This tray is the open head of a walking robot: it carries boards, cell and camera plate. Heights are from the neck's top, x ahead of the turning axis, y to the left.

- Neck: 1.65 mm screw holes at x = -3 and 17.7, y = ±7.6. Motor leads with plugs of 5.8 x 4.5 mm come up at x = -18 to -15, in the middle.
- Boards: 65 x 30 mm, centred on x = 2.8, y = 3.5, underside at 22.1. They stand on tapped M2.5 standoffs, 20 mm long and 5 across flats, in a 58 x 23 mm pattern.
- Cell: 45 long, 11 thick, 29 high, 27 g. It stands right of the boards, must not touch them, and may swell by 1.1 mm. It has to come out without tools, yet stay put when a fall pulls it with 40 N.
- Front plate: fixed from the front at y = ±16, height 9.5.

20,000 a year; no curing glue.

The cell decides the inside. It stands on a flat bed between corner tabs and is held by 36 x 22 mm of stretch-release foam tape to a wall that stands 27.3 mm above the bed, with 1.1 mm free on its other side for swelling. The tape lets go when its tab is pulled, so the cell is never pried off. The wall also keeps the boards' edges off the pouch. A pull of 40 N, 14.5 mm above the bed, bends the wall's 1.8 mm root to about 23 MPa, even without its three gussets. ABS yields near 42.

The tray is an ABS moulding, a bowl of 91 x 60 x 15 mm with 1.5 mm walls. Bosses carry the standoffs, whose screws are countersunk from below. An opening of 11 x 9 mm lets the motor plugs through.

Behind the nose two blocks take the front plate's screws. Their holes lie across the tool's opening, so one slide forms both. Four slim posts rise near the corners.

CAD program (build123d, mm):

```python
"""Head tray. The neck's top, from which the brief counts heights, is at z = 109; x and y are the brief's."""

import functools
from math import cos, radians, sin
from build123d import *

WALL = 1.5
DRAFT = 0.6
PILOT = 1.65
CLEAR = 2.3
BOSS = 4.6
NECK_BOSSES = (-11.5, 5.5)
NECK_REAR = (-18.4, -22.2)
NECK_SCREWS = [(x, y) for x in (-3, 17.7) for y in (-7.6, 7.6)]
TRAY_UNDER, TRAY_RIM = 109, 124
TRAY_REAR, TRAY_FRONT = -46, 45
TRAY_HALF = 30
CELL, CELL_AT, CELL_SWELL = (45, 11, 29), (6.2, -20.25, 111.7), 1.1  # at: the middle of its lower edge; it may swell by a tenth
CELL_TAPE, CELL_WALL, CELL_WALL_TOP, CELL_GUSSETS = (36, 1.1, 22), 1.2, 139, 15.5  # it stands on a bed, taped to a gusseted wall that keeps the boards off it
TAB_TOP, LID_POSTS = 130.6, [(41, 26.8, 133.6), (-41, 13, 129.7)]
BOARD_X = 2.8
BOARD_Z = 131.1
BOARD_Y = 3.5
BOARD_HOLES = [(x, y) for x in (-29, 29) for y in (-11.5, 11.5)]  # Raspberry Pi Zero pattern, 58 x 23
STANDOFF_L = 20
FACE_SCREWS = [(-16, 118.5), (16, 118.5)]
FACE_PILOT_END = 39.3


def polygon(points, radius=0):
    face = Face(Wire.make_polygon(points))
    return face.fillet_2d(radius, face.vertices()) if radius else face


def oblong(x0, x1, y0, y1, radius=0):
    return polygon([(x0, y0), (x1, y0), (x1, y1), (x0, y1)], radius)


def disc(at, d):
    return Pos(*at) * Face(Wire.make_circle(d / 2))


def prism(face, start, end, angle=0, on=Plane.XY):
    """The face at height start, drawn to end; it narrows by angle, or widens if that is negative."""
    way = 1 if end > start else -1
    solid = Solid.extrude(Pos(0, 0, start) * face, (0, 0, end - start))
    if angle:
        sides = [f for f in solid.faces() if abs(f.normal_at().Z) < 0.5]
        solid = solid.draft(sides, Plane((0, 0, start), z_dir=(0, 0, way)), angle)
    return on * solid


def pad(face, start, end, angle=DRAFT, mode=Mode.ADD, on=Plane.XY):
    add(prism(face, start, end, angle, on), mode=mode)


def pocket(face, start, end, angle=DRAFT, on=Plane.XY):
    pad(face, start, end, angle, Mode.SUBTRACT, on)


def boss(at, d, start, end, angle=DRAFT, on=Plane.XY):
    pad(disc(at, d), start, end, angle, on=on)


def hole(at, d, start, end, angle=0, on=Plane.XY):
    pocket(disc(at, d), start, end, angle, on)


def pilot(at, mouth, end, on=Plane.XY):
    """For a tapping screw."""
    hole(at, PILOT, mouth, end, DRAFT, on)


def turned(profile, mode=Mode.ADD, on=Plane.XY):
    """A body of revolution about the plane's normal, from (radius, height) points."""
    add(on * Solid.revolve(Plane.XZ * polygon(profile), 360, Axis.Z), mode=mode)


STANDOFFS = [(BOARD_X + x, BOARD_Y + y) for x, y in BOARD_HOLES]


@functools.cache
def tray_body(inset):
    """A bowl: its rear curves in far, its sides and front less."""
    sections = []
    for angle in (12, 26, 40, 54, 68, 80, 88):
        rise, draw = (cos(radians(12)) - cos(radians(angle))) / (cos(radians(12)) - cos(radians(88))), 1 - sin(radians(angle))
        z = TRAY_UNDER + inset + rise * (TRAY_RIM - TRAY_UNDER - inset + (0.5 if inset else 0))
        lean = 0.02 * (TRAY_RIM - z)
        rear, front, half = TRAY_REAR + inset + lean + (15 - 0.5 * inset) * draw, TRAY_FRONT - inset - lean - (8 - inset) * draw, TRAY_HALF - inset - lean - (5.4 - 1.2 * inset) * draw
        face = oblong(rear, front, -half, half)
        face = face.fillet_2d(20 - inset - 5 * draw, face.vertices().group_by(Axis.X)[0])
        sections.append(Pos(0, 0, z) * face.fillet_2d(3.5 - inset, face.vertices().group_by(Axis.X)[-1]).outer_wire())
    return Solid.make_loft(sections)


BOARD_HOLE_D = 2.7

floor, (x, y, z), (length, thick, _) = TRAY_UNDER + WALL, CELL_AT, CELL
ends, side, wall = (x - length / 2 - 1.3, x + length / 2 + 1.3), y - thick / 2 - CELL_SWELL, y + thick / 2 + CELL_TAPE[1]
with BuildPart(mode=Mode.PRIVATE) as inside:
    for at in STANDOFFS:
        boss(at, 7.4, BOARD_Z - STANDOFF_L, TRAY_UNDER, -DRAFT)
    for px, py, top in LID_POSTS:
        for way in (-1, 1):
            boss((px, way * py), 3.8, top - 1, TRAY_UNDER, -DRAFT)
            turned([(0, top - 1), (1.9, top - 1), (1.1, top), (0, top)], on=Plane((px, way * py, 0)))
    for end, way in zip(ends, (1, -1)):  # corner tabs round the cell
        tab = prism(oblong(*sorted((end - way * 1.3, end + way * 7.6)), side - 1.85, side - 0.1), TAB_TOP, TRAY_UNDER, -DRAFT)
        add(tab - prism(polygon([(end + way * 4, TAB_TOP), (end + way * 8.5, TAB_TOP), (end + way * 8.5, TRAY_RIM - 1.5)]), 20, 35, 0, Plane.XZ))
        pad(oblong(*sorted((end - way * 1.3, end - way * 0.15)), side - 1.5, wall + CELL_WALL + 0.3), TAB_TOP, TRAY_UNDER, -DRAFT)
    pad(oblong(ends[0] - 1, ends[1] + 1, side - 1, wall + 0.6), z, TRAY_UNDER, 0)  # bed
    outline = [(ends[0] - 0.7, TRAY_UNDER), (ends[1] + 0.7, TRAY_UNDER), (ends[1] + 0.7, TAB_TOP - 1), (ends[1] - 3, CELL_WALL_TOP), (ends[0] + 5, CELL_WALL_TOP), (ends[0] - 0.7, TAB_TOP - 1)]
    add(prism(oblong(ends[0] - 2, ends[1] + 2, wall, wall + CELL_WALL), CELL_WALL_TOP, TRAY_UNDER, -DRAFT) & prism(polygon(outline), 0, TRAY_HALF, 0, Plane.XZ))
    gusset = prism(oblong(-0.45, 0.45, 0.3, 7), TRAY_RIM + 3, TRAY_UNDER, -DRAFT) & prism(polygon([(0, TRAY_UNDER), (6, TRAY_UNDER), (1, TRAY_RIM + 3), (0, TRAY_RIM + 3)]), -2, 2, 0, Plane.YZ)
    add([Pos(x + k * CELL_GUSSETS, wall) * gusset for k in (-1, 0, 1)])
    for py, pz in FACE_SCREWS:
        pad(oblong(FACE_PILOT_END - 1.2, TRAY_FRONT, py - BOSS / 2 + 0.3, py + BOSS / 2 - 0.3), pz + BOSS / 2 - 0.3, TRAY_UNDER, -DRAFT)
    add(tray_body(WALL / 2) + prism(oblong(TRAY_REAR, TRAY_FRONT, -TRAY_HALF, TRAY_HALF), TRAY_RIM, 140), mode=Mode.INTERSECT)
with BuildPart() as tray:
    add(tray_body(0))
    add(tray_body(WALL), mode=Mode.SUBTRACT)
    add(inside.part)
    for at in STANDOFFS:
        turned([(0, 0), (2.5, 0), (BOARD_HOLE_D / 2, 1.15), (BOARD_HOLE_D / 2, 3), (0, 3)], Mode.SUBTRACT, Plane((*at, TRAY_UNDER)))  # countersunk
    for at in NECK_SCREWS:
        hole(at, CLEAR, TRAY_UNDER, floor)
    pocket(oblong(NECK_REAR[1] + 1.8, NECK_BOSSES[0] + 2, -4.5, 4.5, 1.5), TRAY_UNDER, floor, 0)  # passes the motor plugs, and clears the moulding marks on a boss of the robot's torso, which ends 0.1 mm under the tray
    for at in FACE_SCREWS:
        pilot(at, TRAY_FRONT, FACE_PILOT_END, Plane.YZ)

result = tray.part
```
